A robot's head tilts between two neck arms. A servo drives it at one arm; at the other we need a plain pivot that is fixed to the head and turns in the arm.

Datum is the outer face of the head's frame, which has an M2 thread on the tilt axis. The neck arm is 1.5 mm thick, starts 1.5 mm out from that face, and has a reamed 6.0 mm bore. The hood's cheek hangs 7.3 mm out, and a screw head 1.6 mm high must still fit beneath it.

The head swings from 90° up to 45° down, slowly and with no grease. In a headstand this side takes about half of 21 N. The servo side already locates the head sideways, so the arm mustn't be pinched. We build 500 robots a year, with one pivot in each.

Brass C360 runs dry against aluminium at this speed and cuts freely, so the bush is turned and drilled from bar, then faced to length.

The running diameter is 5.94 mm, 0.06 mm under the bore. In the headstand the pressure is 10.5 N / (5.94 × 1.5) = 1.2 MPa, which is low for brass.

An M2 screw through a 2.4 mm hole clamps the bush's end to the head's frame. The arm's outer face is 3.0 mm from that frame and the bush's shoulder is at 3.7 mm, so the arm keeps 0.7 mm of float however tight the screw is. A 9 mm flange, 0.8 mm thick, stops the arm from slipping off. Flange and screw head end 6.1 mm out, 1.2 mm inside the cheek. A 0.3 mm chamfer leads the bush into the bore.

The part in build123d (millimetres):

```python
"""Pivot bush. Clamped to the cradle, it turns in the neck's arm opposite the tilt servo"""

from build123d import *

M2_CLEAR = 2.4
CHAMFER = 0.3
NECK_W = 38
CRADLE_X = 16
BUSH_D = 6
BUSH_FLANGE = (9, 0.8)
BUSH_FLOAT = 0.7
BUSH_L, BUSH_RUN_D = NECK_W / 2 - CRADLE_X + BUSH_FLOAT, BUSH_D - 0.06

r = BUSH_RUN_D / 2
with BuildPart() as bush:
    with BuildSketch(Plane.XZ):
        Polygon((M2_CLEAR / 2, 0), (r - CHAMFER, 0), (r, CHAMFER), (r, BUSH_L), (BUSH_FLANGE[0] / 2, BUSH_L), (BUSH_FLANGE[0] / 2, BUSH_L + BUSH_FLANGE[1]), (M2_CLEAR / 2, BUSH_L + BUSH_FLANGE[1]), align=None)
    revolve(axis=Axis.Z)

result = bush.part
```
